An upright centrifuge motor hangs in this part, which rests on three rubber mounts. With the shaft axis as centre and the mounts' tops as height zero, the mounts take M8 screws on a radius of 110 mm at 90, 210 and 330 degrees. The motor's barrel, 134 mm across, comes up through the part; its flange meets the underside at height zero and is held by four M6 bolts on a radius of 76 mm, at 45 degrees and every 90 from there. Motor, rotor and load weigh about 29 kg, and peak torque is 4.8 N m. For service everything lifts out through a round hole of 262 mm, and 21 mm of height is free. A vibration sensor with two M3 screws, 26 mm apart, and an M5 earth screw also need a place. Yearly number: 300.

The flange and the mounts meet this part in one plane, so it can be flat. I cut it by laser from 8 mm S235, then drill and tap the M3 and M5 threads, as their core holes of 2.5 and 4.2 mm are too small to cut well by laser in this thickness; there is nothing to bend or weld.

A plain disc that holds the mount screws and still passes the 262 mm hole would be heavier than it need be. I give it three lobes that reach 128.6 mm from the axis at their rounded corners, which leaves 2.4 mm all round for lifting out, and draw the edge in to about 102 mm between them. The middle is open to 135 mm for the barrel.

Each mount carries about 95 N, 34 mm outside the bolt circle. The lobe widens inward from its tip, to about 70 mm at the mount screw; even a strip 36 mm wide would see only 95 x 34 / 384 = 8 MPa. Strength is plentiful; the thickness serves stiffness, so that the mounts do the yielding, and it gives M3 and M5 threads enough depth. The sensor sits at 88 mm from the axis, where it feels the motor's sway directly. Zinc plating keeps the earth screw's contact bare of paint.

CAD program (build123d, mm):

```python
"""Motor plate. It passes the 262 mm hole through which the motor is lifted out."""

from math import cos, radians, sin
from build123d import *

MOUNT_R = 110
MOUNT_ANGLES = (90, 210, 330)
PLATE_T = 8
PLATE_R = 104
LOBE_R = 18
BARREL_OUT = 67
TIE_R = 76
TIE_ANGLES = (45, 135, 225, 315)
IMBALANCE_AT = (-88, 0)
IMBALANCE_PITCH = (0, 26)
MOTOR_EARTH_AT = (-46, 80)
CLEARANCE = {3: 3.4, 4: 4.5, 5: 5.5, 6: 6.6, 8: 9}
UP = (0, 0, 1)
STANDING = (Align.CENTER, Align.CENTER, Align.MIN)
CUT = Mode.SUBTRACT


def rods(starts, way, d, length, mode=Mode.ADD):
    with Locations(*[Plane(start, z_dir=way) for start in starts]):
        Cylinder(d / 2, length, align=STANDING, mode=mode)


def holes(starts, way, d, depth):
    rods(starts, way, d, depth, CUT)


def level(spots, z):
    return [(x, y, z) for x, y in spots]


def circle(r, angles, middle=(0, 0)):
    return [(middle[0] + r * cos(radians(a)), middle[1] + r * sin(radians(a))) for a in angles]


def corners(middle, pitch):
    """The screws of a unit: four, or two if one pitch is nought."""
    return sorted({(middle[0] + i * pitch[0] / 2, middle[1] + j * pitch[1] / 2) for i in (-1, 1) for j in (-1, 1)})


def outline(points, plane=Plane.XY):
    """A sketch through points (u, v), or (u, v, radius) where a corner is rounded."""
    with BuildSketch(plane) as sketch:
        with BuildLine():
            Polyline(*[p[:2] for p in points], close=True)
        make_face()
        for p in points:
            if len(p) > 2:
                fillet(sketch.vertices().sort_by_distance((p[0], p[1], 0))[0], p[2])
    return sketch.sketch


with BuildPart() as plate:
    lobe = lambda a: [(*(Vector(MOUNT_R + LOBE_R, s * LOBE_R).rotate(Axis.Z, a)),)[:2] + (LOBE_R - 4,) for s in (-1, 1)]
    extrude(outline([p for a in MOUNT_ANGLES for p in lobe(a) + [(*circle(PLATE_R, [a + 60])[0], 60)]]), PLATE_T, dir=UP)
    holes([(0, 0, 0)], UP, 2 * BARREL_OUT + 1, PLATE_T)
    holes(level(circle(TIE_R, TIE_ANGLES), 0), UP, CLEARANCE[6], PLATE_T)
    holes(level(circle(MOUNT_R, MOUNT_ANGLES), 0), UP, CLEARANCE[8], PLATE_T)
    holes(level(corners(IMBALANCE_AT, IMBALANCE_PITCH), 0), UP, 3, PLATE_T)
    holes(level([MOTOR_EARTH_AT], 0), UP, 5, PLATE_T)

result = plate.part
```
